Inside a robot's upper arm, a servo motor has to be fixed on the shoulder axis, and the arm's wall clamped to the reducer beyond it; one piece does both. Count from the wall's inner face. The wall is 12 mm thick with a 50 mm bore, whose far 3 mm is filled by the reducer's spigot. The reducer has twelve M6 threads on an 83 mm circle, and its hub begins 9 mm in. The motor has a 70 mm pilot 2.5 mm long, four M5 holes on a 90 mm circle and a 19 mm shaft that stands out 40 mm. The wall's inner face lies in a 107 mm recess, 3 mm deep. The joint passes 600 N·m at peak. Yearly quantity: 40.

Motor and reducer must share one axis, so the flange is turned in 6061-T6 with a centring step on each side: a 50 mm spigot, 5 mm long, for the wall's bore, and a 70 mm recess, 3 mm deep, for the motor's pilot. The spigot stops 4 mm short of the reducer's.

The disc is 104 mm across and 13 mm thick. The motor's shaft then reaches 18 mm into the hub. The thickness also sinks the twelve M6 heads 0.5 mm below the face on which the motor sits.

Those screws clamp the wall between flange and reducer. At peak each answers for 600 / 0.0415 / 12 = 1.2 kN, which friction carries at about 10 kN of preload.

The four M5 threads lie midway between two counterbores, with nearly 4 mm of metal to each. A 40 mm hole lets the shaft through.

The part in FreeCAD (millimetres):

```python
"""Shoulder motor flange."""

import math
import FreeCAD as App
import Part
from FreeCAD import Vector

FIT = 0.04  # off a spigot that slides into its H7 bore
LEAD = 0.5  # lead-in chamfer

thick, spigot, hole = 13, 50, 40  # thickness, spigot, bore

# slim unit 40: output screws
opcd, on, om = 83, 12, 6
CLEARANCE = 6.6
COUNTERBORE = 11

# 1 kW motor
corner, pcd, m, pilot = 104, 90, 5, 70


def circle_of(z, pcd, count, start=0):
    places = []
    for k in range(count):
        angle = math.radians(start + 360 * k / count)
        places.append(Vector(pcd / 2 * math.cos(angle), pcd / 2 * math.sin(angle), z))
    return places


def broken(points, size=LEAD):
    """An anticlockwise section (r, z) with its square outside corners chamfered."""
    corners = [Vector(r, 0, z) for r, z in points]
    out = []
    for before, here, after in zip(corners[-1:] + corners[:-1], corners, corners[1:] + corners[:1]):
        come = (here - before).normalize()
        go = (after - here).normalize()
        if come.cross(go).y < -0.99:
            out += [here - come * size, here + go * size]
        else:
            out.append(here)
    return out


def spun(section):
    """The solid that a half section (r, z) sweeps about z."""
    face = Part.Face(Part.makePolygon(section + section[:1]))
    return face.revolve(Vector(0, 0, 0), Vector(0, 0, 1), 360)


# The ring that clamps a link to its reducer's output and carries the motor
section = broken([
    ((spigot - FIT) / 2, -5),
    ((spigot - FIT) / 2, 0),
    (corner / 2, 0),
    (corner / 2, thick),
    (pilot / 2, thick),
    (pilot / 2, thick - 3),
    (hole / 2, thick - 3),
    (hole / 2, -5),
])
flange = spun(section)

tools = []

# output screws
seat = thick - om - 0.5
for place in circle_of(seat, opcd, on):
    tools.append(Part.makeCylinder(COUNTERBORE / 2, thick - seat, place))
    tools.append(Part.makeCylinder(CLEARANCE / 2, thick + 1, Vector(place.x, place.y, -0.5)))

# motor screws
for place in circle_of(-2, pcd, 4, 45):
    tools.append(Part.makeCylinder(m / 2, thick + 4, place))

result = flange.cut(tools)
Part.show(result)
```
